Each robot must carry a plate with its maker's data, in a spot where it can be read for the machine's whole life. The text is put on afterwards; I only need the blank.

It goes on a flat, painted face of the cast base that leans back by about 4°. From the middle of the place, four M4 threads stand on a rectangle 64 mm wide and 62 mm high. Two raised pads leave 106 mm between them in the lower half, and the flat is about 120 mm wide at 38 mm above the middle. Screws will be short M4 button heads, 7.6 mm across.

The hall is dusty, the floor gets washed now and then, and people brush past. 200 a year.

The blank should stay flat, legible and free of rust near a washed floor. Aluminium 5052 doesn't rust at scratches and cut edges as steel would. At 1.5 mm it is stiff enough to lie flat between four screws. I laser-cut it and paint it.

The size follows from the threads. With 7 mm from each hole's centre to the edge, the plate measures 78 x 76 mm. The 7.6 mm screw heads then lie wholly on it, with about 3 mm of metal outside them. It leaves 14 mm to the raised pads on either side, so it needn't be placed with care.

The holes are 4.5 mm, clearance for M4. I prefer screws to adhesive here, because the threads are there and paint on a casting may let go. The corners have a 4 mm radius, so that they don't catch sleeves or cleaning rags.

The part in build123d (millimetres):

```python
"""Rating plate."""

from build123d import *

SHEET = 1.52
CLEAR = {3: 3.4, 4: 4.5, 5: 5.5, 6: 6.6, 8: 9, 10: 11, 12: 13.5, 16: 17.5}  # ISO 273
RATING_PLATE = (78, 76)
RATING_SCREWS = (64, 62)


def corners(size, z=0, about=(0, 0)):
    return [(about[0] + i * size[0] / 2, about[1] + j * size[1] / 2, z) for i, j in ((-1, -1), (1, -1), (1, 1), (-1, 1))]


size = RATING_PLATE
thickness = SHEET
holes = corners(RATING_SCREWS)
hole_d = CLEAR[4]
corner = 4

with BuildPart() as plate:
    with BuildSketch():
        RectangleRounded(*size, corner) if corner else Rectangle(*size)
        if holes:
            with Locations([p[:2] for p in holes]):
                Circle(hole_d / 2, mode=Mode.SUBTRACT)
    extrude(amount=thickness)

result = plate.part
```
